Please design the clamp that holds the end of a 16 mm wire rope on a crane's hoist drum. Two of them, a quarter turn apart, share one rope end. They sit on the bare barrel, 500 mm in diameter, and the rope runs round it under them.

The barrel has two M12 threads for each clamp, 56 mm apart along the drum, with the rope midway between. The clamp may reach 51 mm to either side of the rope.

The rope pulls with 28 kN, but three turns always stay on the drum ahead of the clamps. We want 2.5 times the remaining pull held. The rope must not be cut by an edge. 64 a year.

Three turns at a friction of 0.1 cut 28 kN to 4.3 kN, so the pair must hold 10.7 kN. Each clamp grips the rope on two faces, which asks for 27 kN of pressure, or 13 kN a bolt. That is easy for M12.

The shape is a bridge over the rope. Its profile is laser-cut from 25 mm S355, 90 mm long and 35 mm high. The slot is 20 mm wide but only 13 mm deep, so the 16 mm rope is squeezed by 3 mm before the feet come down.

Above the slot 22 mm of steel remains. With 27 kN in the middle of 56 mm it bends to 187 MPa. The two 14 mm bolt holes are drilled afterwards, as they run in the plane of the plate. Tumbling takes the sharp edges off, for the rope's sake.

CAD program (build123d, mm):

```python
"""Rope clamp."""

from types import SimpleNamespace as Sizes
from build123d import *

X = Vector(1, 0, 0)
Y = Vector(0, 1, 0)


def row(count, pitch):
    """Evenly spaced places about zero."""
    return [(k - (count - 1) / 2) * pitch for k in range(count)]


CLEAR = {3: 3.2, 6: 6.6, 8: 9, 10: 11, 12: 14, 16: 18, 20: 22, 24: 26}
ROPE = 16
ROPE_CLAMP = Sizes(x=355, length=90, height=35, t=25, bite=13, bolt=12, pitch=56, ways=(X, Y))  # bite: the slot's depth, to which the rope is flattened


def outline(points, mode=Mode.ADD):
    turn = sum(a[0] * b[1] - b[0] * a[1] for a, b in zip(points, points[1:] + points[:1]))
    Polygon(*(points if turn > 0 else points[::-1]), align=None, mode=mode)


def mirrored(half):
    return half + [(-x, y) for x, y in half[::-1]]


def rod(diameter, start, end, mode=Mode.ADD):
    start, end = Vector(start), Vector(end)
    with Locations(Plane((start + end) / 2, z_dir=end - start).location):
        Cylinder(diameter / 2, (end - start).length, mode=mode)


c = ROPE_CLAMP
with BuildPart() as part:
    with BuildSketch():
        outline(mirrored([(c.length / 2, c.height), (c.length / 2, 0), (ROPE / 2 + 2, 0), (ROPE / 2 + 2, c.bite)]))
    extrude(amount=c.t / 2, both=True)
    for x in row(2, c.pitch):
        rod(CLEAR[c.bolt], (x, 0, 0), (x, c.height, 0), Mode.SUBTRACT)

result = part.part
```
